The second wheel of a servo gear train has to turn round a fixed bridge, 6.4 mm in diameter, that carries its pin; the bridge's top is zero. A pinion of 11 teeth, module 0.3, 20 degree pressure angle, profile shift +0.45, drives the wheel on 8.6 mm centres at 46 to 11, with teeth from -3.1 to -1.3 mm. Below its teeth that pinion carries a 13.3 mm wheel, whose top at -3.1 mm reaches under this one; the bridge is cut away on that side to clear it. On the same centres a 6.4 mm pinion stands from -1.2 mm upwards, and a slower wheel passes overhead at 2.65 mm. The wheel's own output pinion is pressed in from above: a hardened plain stub of 3.223 mm whose end runs on the bridge at zero and whose shoulder is at 2.2 mm. It passes 0.16 N m at stall and turns at up to 1,140 rpm in grease. Make 20,000 a year.

The driving teeth are below the top of the bridge and the stub is above it, so the wheel becomes a bell. Its 7.2 mm bore clears the bridge by 0.4 mm all round. A 9.6 mm outside diameter leaves 1.2 mm of wall and stays 0.6 mm from the neighbouring pinion.

The 46 teeth are 1.2 mm wide, from -2.75 to -1.55 mm. That puts them within the driving teeth, 0.35 mm above the wheel beneath and 0.35 mm below the neighbouring pinion.

The bell's top is 2 mm thick, from 0.2 to 2.2 mm, and gives the stub a long seat. The hole is 3.2 mm, nominally 0.023 under the stub, and chamfered 0.15 mm. Because the stub's end carries the thrust, the bell never touches the bridge.

I use 16MnCr5, turned, hobbed and case-hardened. The stub's hole is ground afterwards, since hardening would move so fine a fit.

CAD program (CadQuery, mm):

```python
"""Second wheel. A bell that covers the bridge; z = 0 is the underside of its teeth, 2.75 below the bridge's top."""

import math
import cadquery as cq

WHEEL_2 = (0.3, 46, -0.2)
PRESSURE_ANGLE = 20
WHEEL_THINNING = 0.03
FACE_1 = 1
FACE_2 = 1.2
PRESS_2 = 0.023
STUB_2 = (3.2 + PRESS_2, 3.2, 3.1)
BORE_BREAK = 0.15
PIN_FLANGE = (6, 0.3)
BELL_D, BELL_BORE, BELL_TOP = 9.6, 7.2, 2  # second wheel
FLOOR_Z = 16.2
BOSS_Z = 20.6
END_PLAY = 0.15
COLLAR = 0.2
FACE_GAP = END_PLAY + COLLAR
WHEEL_1_Z = FLOOR_Z + PIN_FLANGE[1]
WHEEL_2_Z = WHEEL_1_Z + FACE_1 + FACE_GAP


def tan(degrees):
    return math.tan(math.radians(degrees))


def polar(radius, degrees):
    return radius * math.cos(math.radians(degrees)), radius * math.sin(math.radians(degrees))


def tip_d(gear):
    module, teeth, shift = gear
    return module * (teeth + 2 + 2 * shift)


def root_d(gear):
    module, teeth, shift = gear
    return module * (teeth - 2.5 + 2 * shift)


def base_d(gear):
    return gear[0] * gear[1] * math.cos(math.radians(PRESSURE_ANGLE))


def half_tooth(gear, radius, thinning):
    """Half the angle that a tooth takes up at this radius."""
    module, teeth, shift = gear
    involute = lambda angle: math.tan(angle) - angle
    at_pitch = (math.pi / 2 + 2 * shift * tan(PRESSURE_ANGLE) - thinning / module) / teeth
    return math.degrees(at_pitch + involute(math.radians(PRESSURE_ANGLE)) - involute(math.acos(min(base_d(gear) / 2 / radius, 1))))


def gear_outline(gear, thinning):
    """Involute teeth with round roots, one tooth on +x."""
    module, teeth, _ = gear
    tip, root, pitch = tip_d(gear) / 2, root_d(gear) / 2, 360 / teeth
    foot = max(base_d(gear) / 2, root + 0.3 * module)
    flank = [(r, half_tooth(gear, r, thinning)) for r in (foot + (tip - foot) * k / 4 for k in range(5))]
    outline = cq.Workplane("XY").moveTo(*polar(foot, -flank[0][1]))
    for at in (k * pitch for k in range(teeth)):
        rising, falling = [polar(r, at - a) for r, a in flank], [polar(r, at + a) for r, a in flank[::-1]]
        outline = (
            outline.spline(rising[1:], includeCurrent=True)
            .threePointArc(polar(tip, at), falling[0])
            .spline(falling[1:], includeCurrent=True)
            .threePointArc(polar(root, at + pitch / 2), polar(foot, at + pitch - flank[0][1]))
        )
    return outline.close()


BELL_H = BOSS_Z + COLLAR + BELL_TOP - WHEEL_2_Z

wheel = (
    gear_outline(WHEEL_2, WHEEL_THINNING)
    .extrude(FACE_2)
    .union(cq.Workplane("XY").circle(BELL_D / 2).extrude(BELL_H))
    .cut(cq.Workplane("XY").circle(BELL_BORE / 2).extrude(BELL_H - BELL_TOP))
    .cut(cq.Workplane("XY").circle(STUB_2[1] / 2).extrude(BELL_H))
    .faces(">Z")
    .edges(cq.selectors.RadiusNthSelector(0))
    .chamfer(BORE_BREAK)
)

result = wheel
```
